The neck of our robot torch needs a backbone. Current, water, gas and wire run in three copper tubes, which must not carry knocks.

Datum: the floor of the socket in the neck's foot, z along the torch. The socket is 22 mm wide and 20 deep, and will be filled with epoxy. The torch head starts at y 47.7, z 126.1 and points 45° toward y. An insulating bush with a 20.1 mm bore joins it to your part. Foot and head are live. Your part must stay dead, and end 2 mm short of each.

The copper tubes lie side by side across the bend: 6 mm in the middle, and 4 mm at 5.6 mm either side. Already bent and fixed to the head, they must swing in from that end, through a 0.5 mm insulating sleeve. The contact tip is 195 mm from the socket's mouth and may be hit with 300 N. 400 a year, with spares extra.

A round tube is equally stiff whichever way the torch is hit, and hides the copper. I use half-hard brass C260, 20 × 1 mm, bent once by 45°.

Strength: the section modulus is 270 mm³. At a yield stress of 320 MPa and a 195 mm lever, it stands 440 N at the contact tip, against the 300 asked.

The radius is 100 mm, five times the diameter. That is gentle enough for a stiff, ready-bent core, but not for fully hard tube: the outside stretches by 10 / 100 = 10%, and hard-drawn C260 breaks at about 8%. So the tube must be ordered half hard, which stretches by about 25% and still yields above 320 MPa. Inside the sleeve the bore is 17 mm, so the outer copper tubes can move √(6.5² − 5.6²) = 3.3 mm each way in the plane of the bend. The straight ends of the core need that room as they pass.

The straight parts are 35 mm at the foot, of which 18 lie in the socket, and 24 mm at the head. Both ends stop 2 mm short of foot and head. To the side, the live wall of the socket is only (22 − 20) / 2 = 1 mm away, so a jig must hold the tube central while the epoxy sets.

The part in FreeCAD (millimetres):

```python
"""Swan neck. The origin lies on the torch's axis, 154 mm behind the socket's floor, which is thus at z = 154."""

import FreeCAD as App
import Part
from FreeCAD import Vector


class Tube:
    """A tube of the torch's neck: where it starts in the torch, and how far short of the neck's tip it ends."""

    def __init__(self, d, wall, start, short):
        self.d = d
        self.wall = wall
        self.start = start
        self.short = short


NECK_STRAIGHT, NECK_RADIUS, NECK_BEND, NECK_END = 191, 100, 45, 48  # a bend wide enough for the bent core to pass
FOOT_FLOOR = 154
HEAD_LONG = 22
CREEP = 2
NECK_TUBE = Tube(20, 1, FOOT_FLOOR + CREEP, HEAD_LONG + CREEP)
NECK_TIP = (
    App.Placement(Vector(0, NECK_RADIUS, NECK_STRAIGHT), App.Rotation(Vector(1, 0, 0), -NECK_BEND))
    * App.Placement(Vector(0, -NECK_RADIUS, NECK_END), App.Rotation())
)
tube = NECK_TUBE

outer = Part.Face(Part.Wire(Part.makeCircle(tube.d / 2)))
inner = Part.Face(Part.Wire(Part.makeCircle(tube.d / 2 - tube.wall)))
ring = outer.cut(inner).Faces[0]

straight = ring.translated(Vector(0, 0, tube.start)).extrude(Vector(0, 0, NECK_STRAIGHT - tube.start))
bend = ring.translated(Vector(0, 0, NECK_STRAIGHT)).revolve(
    Vector(0, NECK_RADIUS, NECK_STRAIGHT), Vector(-1, 0, 0), NECK_BEND
)
end = ring.translated(Vector(0, 0, -NECK_END)).extrude(Vector(0, 0, NECK_END - tube.short))
end = end.transformed(NECK_TIP.toMatrix())

layer = straight.multiFuse([bend, end]).removeSplitter()

result = layer
Part.show(result)
```
